On a service robot's column, a drawn tube of 60 mm, sit the arm and, higher up, the head. One design of holder is wanted for both, adjustable in height and angle.

- Arm: a shaft flange 46 across seats on a face 46 from the tube's axis, with four M4 screws on a 35 circle at 45 degrees and a spigot 20 across and 3 long.
- Head: a sheet bracket lies on the top face, with three M5 screws at radius 37, at 70, 135 and 220 degrees. The arm's face looks toward 180.
- Around the arm's holder a rubber bellows leaves 88 mm inside, open toward the arm for 190 mm of height.
- Loads: up to 30 N m from the arm about the flange's axis, and 13 N m round the tube.
- Tubes vary by up to 0.2 mm, and the part slides down from the top.
- Ten a year, two to a robot.

Friction can hold both the angle and the height, so this is a split clamp, milled from a 6061 block and slit with a saw. Cross bolts would fix one angle and weaken the tube.

The bore is 60.2, so the largest tube still passes. The body is 86 across, which leaves 1 mm to the bellows all round, and 50 high, for a long grip against the arm's tilting. Two M5 screws cross a 1.5 mm slit at 270 degrees, clear of both the arm's face and the bracket's screws. At 5 kN each the ring could hold 2π x 0.15 x 10,000 N x 0.03 m = 280 N m. Bending the thick ring uses up part of that, but only 13 are needed.

A nose 46 wide ends in the flange's seat, with a 20 mm pocket 3.5 deep for the spigot and four M4 threads. The top has three M5 threads. Each copy leaves one set of threads unused, which costs less than a second set-up and program.

The part in build123d (millimetres):

```python
"""Column clamp."""

import math
from build123d import *

X = Vector(1, 0, 0)
Z = Vector(0, 0, 1)
CUT = Mode.SUBTRACT
SIDES = (1, -1)
PITCH = {1.6: 0.35, 3: 0.5, 4: 0.7, 5: 0.8, 6: 1.0, 8: 1.25, 12: 1.75}
CLEAR = {1.6: 1.8, 3: 3.4, 4: 4.5, 5: 5.5, 6: 6.6, 8: 9, 12: 12.5}
LEAD_IN = 0.4  # chamfer at the mouth of a bore
TUBE_D = 60
CLAMP_D, CLAMP_HEIGHT, CLAMP_NOSE, CLAMP_NOSE_WIDTH, CLAMP_SLIT = 86, 50, 46, 46, 1.5
CLAMP_BORE = TUBE_D + 0.2  # it slides down the largest drawn tube
PINCH_AT, PINCH_SEAT, PINCH_Z = 36, 7, 13
CLAMP_TOP_CIRCLE, CLAMP_TOP_ANGLES = 74, (70, 135, 220)
HUB_D = 20
SHAFT_SPIGOT = 3
SHAFT_CIRCLE = 35


def polar(r, angle, centre=(0, 0)):
    return (centre[0] + r * math.cos(math.radians(angle)), centre[1] + r * math.sin(math.radians(angle)))


def circle_of(d, count, first=0, centre=(0, 0)):
    return [polar(d / 2, first + k * 360 / count, centre) for k in range(count)]


def slab(x0, x1, y0, y1, z0, z1, radius=0, mode=Mode.ADD):
    """A block, with its upright edges rounded."""
    with BuildSketch(Plane.XY.offset(min(z0, z1))) as outline:
        with Locations(((x0 + x1) / 2, (y0 + y1) / 2)):
            RectangleRounded(abs(x1 - x0), abs(y1 - y0), radius) if radius else Rectangle(abs(x1 - x0), abs(y1 - y0))
    extrude(outline.sketch, abs(z1 - z0), mode=mode)


def rod(d, start, along, length, mode=Mode.ADD):
    with Locations(Plane(start, z_dir=along)):
        Cylinder(d / 2, length, align=(Align.CENTER, Align.CENTER, Align.MIN), mode=mode)


def outline(points, radius=0, plane=Plane.XY):
    """A polygon with rounded corners, as a sketch."""
    with BuildSketch() as sketch:
        Polygon(*points, align=None)
        if radius:
            fillet(sketch.vertices(), radius)
    return plane * sketch.sketch


def turned(profile, mode=Mode.ADD):
    """Revolves a profile of (diameter, z) about Z."""
    revolve(outline([(d / 2, z) for d, z in profile], plane=Plane.XZ), Axis.Z, mode=mode)


def chamfered_bore(d, z0, z1, low=LEAD_IN, high=LEAD_IN):
    turned([(0, z0), *[(d + 2 * low, z0)] * bool(low), (d, z0 + low), (d, z1 - high), (d + 2 * high, z1), (0, z1)], CUT)


def hole(at, along, d, depth, **more):
    """A drilled hole; depth is that of its full diameter."""
    return dict(at=Vector(at), along=Vector(along), d=d, depth=depth, **more)


def tapped(at, along, size, depth, through=False):
    run_out = (2 if through else 0) * PITCH[size]
    return hole(at, along, round(size - PITCH[size], 2), depth + (0.5 if through else 3 * PITCH[size]), tap=size, tap_depth=depth + run_out)


def drill(holes):
    tools = []
    for h in holes:
        r = h.get("ream", h["d"]) / 2
        wall = [(r, 0), (r, h["depth"]), (0, h["depth"] + 0.6 * r)]
        if "tap" in h:
            wall = [(h["tap"] / 2, 0), (h["tap"] / 2, h["tap_depth"])] + ([(r, h["tap_depth"]), *wall[1:]] if h["tap_depth"] < h["depth"] else [(0, h["tap_depth"])])
        if "countersink" in h:
            wall = [(h["countersink"] / 2, 0), (r, h["countersink"] / 2 - r), *wall[1:]]
        tool = Solid.revolve(Face(Wire.make_polygon([(x, 0, z) for x, z in [(0, 0), *wall]])), 360, Axis.Z)
        tools.append(Plane(h["at"], z_dir=h["along"]) * tool)
    add(tools, mode=CUT)


SHAFT_SCREWS = circle_of(SHAFT_CIRCLE, 4, 45)
NOSE_TAPPED = [tapped((-CLAMP_NOSE, y, z), X, 4, 9) for y, z in SHAFT_SCREWS]
PINCH_TAPPED = [tapped((CLAMP_SLIT / 2, -PINCH_AT, s * PINCH_Z), X, 5, 27, True) for s in SIDES]
CLAMP_TOP_HOLES = [polar(CLAMP_TOP_CIRCLE / 2, a) for a in CLAMP_TOP_ANGLES]
CLAMP_TAPPED = [tapped((x, y, CLAMP_HEIGHT / 2), -Z, 5, 10) for x, y in CLAMP_TOP_HOLES]
PINCH_SEAT_D, NOSE_POCKET = 9, SHAFT_SPIGOT + 0.5


def clamp_outline():
    with BuildSketch() as sketch:
        Circle(CLAMP_D / 2)
        Polygon((-CLAMP_NOSE, CLAMP_NOSE_WIDTH / 2), (-CLAMP_NOSE, -CLAMP_NOSE_WIDTH / 2), polar(CLAMP_D / 2, 245), polar(CLAMP_D / 2, 115), align=None)
    return sketch.sketch


half = CLAMP_HEIGHT / 2
with BuildPart() as clamp:
    extrude(clamp_outline(), half, both=True)
    chamfered_bore(CLAMP_BORE, -half, half)
    slab(-CLAMP_SLIT / 2, CLAMP_SLIT / 2, -CLAMP_D, 0, -half, half, mode=CUT)
    rod(HUB_D, (-CLAMP_NOSE, 0, 0), X, NOSE_POCKET, CUT)
    for side in SIDES:
        rod(CLEAR[5], (0, -PINCH_AT, side * PINCH_Z), -X, PINCH_SEAT + 1, CUT)
    with BuildSketch(Plane.YZ.offset(-PINCH_SEAT)):
        with Locations(*[(-PINCH_AT - 6, s * PINCH_Z) for s in SIDES]):
            SlotCenterToCenter(12, PINCH_SEAT_D)
    extrude(amount=-CLAMP_NOSE, mode=CUT)
    drill(NOSE_TAPPED + PINCH_TAPPED + CLAMP_TAPPED)

result = clamp.part
```
